- Two of these support the pivot of a measuring arm inside a harvester head, one on each wall of its pocket.
- Datum: inside face of the 12 mm wall, on the pivot axis.
- A 25 mm pin passes through wall and part.
- The arm's end face, a 44 mm ring, lies 14.5 mm from the wall. It swings 46° and needs about 0.5 mm of end play on each side.
- Worst radial load at one wall: 7 kN, from the arm's small cylinder and the stem together.
- Bark and water reach the pocket.
- 600 a year.

A 12 mm wall alone would give the pin a short seat and leave the arm free to wander sideways. A plain ring on the wall cures both.

Its length is 14 mm, which leaves the 0.5 mm of end play. With the wall, and less the 1 mm chamfer at each end of the ring's bore, the pin now bears over 24 mm: 7 kN on 25 × 24 mm is 12 MPa. The outside diameter of 48 mm covers the arm's 44 mm end face, so thrust lands on a full ring, and leaves room for the weld beyond it.

S355 welds readily to the wall. The ring is turned from hollow bar, which saves most of the drilling, with 1 mm chamfers at both ends. The 25 mm bore is reamed in line through both walls after welding, since the two seats must share one axis.

The part in build123d (millimetres):

```python
"""Rocker boss."""

from math import radians, sin, tan
from build123d import *

ROCKER_BOSS_D = 48
ROCKER_BOSS_L = 14


def outline(*corners):
    """A closed sketch through corners (x, y) or (x, y, corner radius)."""
    edges, spots = [], [Vector(c[0], c[1]) for c in corners]
    for k, corner in enumerate(corners):
        here = spots[k]
        back, on = (spots[k - 1] - here).normalized(), (spots[(k + 1) % len(spots)] - here).normalized()
        r, half = (corner[2] if len(corner) > 2 else 0), radians(back.get_angle(on)) / 2
        edges.append([here + back * r / tan(half), here + (back + on).normalized() * (r / sin(half) - r), here + on * r / tan(half)] if r else [here])
    with BuildSketch(mode=Mode.PRIVATE) as sketch:
        with BuildLine():
            for last, this in zip([edges[-1], *edges], edges):
                if (last[-1] - this[0]).length > 1e-6:
                    Line(last[-1], this[0])
                if len(this) == 3:
                    ThreePointArc(*this)
        make_face()
    return sketch.sketch


def tube_profile(d, bore, length):
    return [(bore / 2 + 1, 0), (d / 2 - 1, 0), (d / 2, 1), (d / 2, length - 1), (d / 2 - 1, length), (bore / 2 + 1, length), (bore / 2, length - 1), (bore / 2, 1)]


ROCKER_BOSS = tube_profile(ROCKER_BOSS_D, 25, ROCKER_BOSS_L)
profile = ROCKER_BOSS

with BuildPart() as body:
    with BuildSketch(Plane.XZ):
        add(outline(*profile))
    revolve(axis=Axis.Z)

result = body.part
```
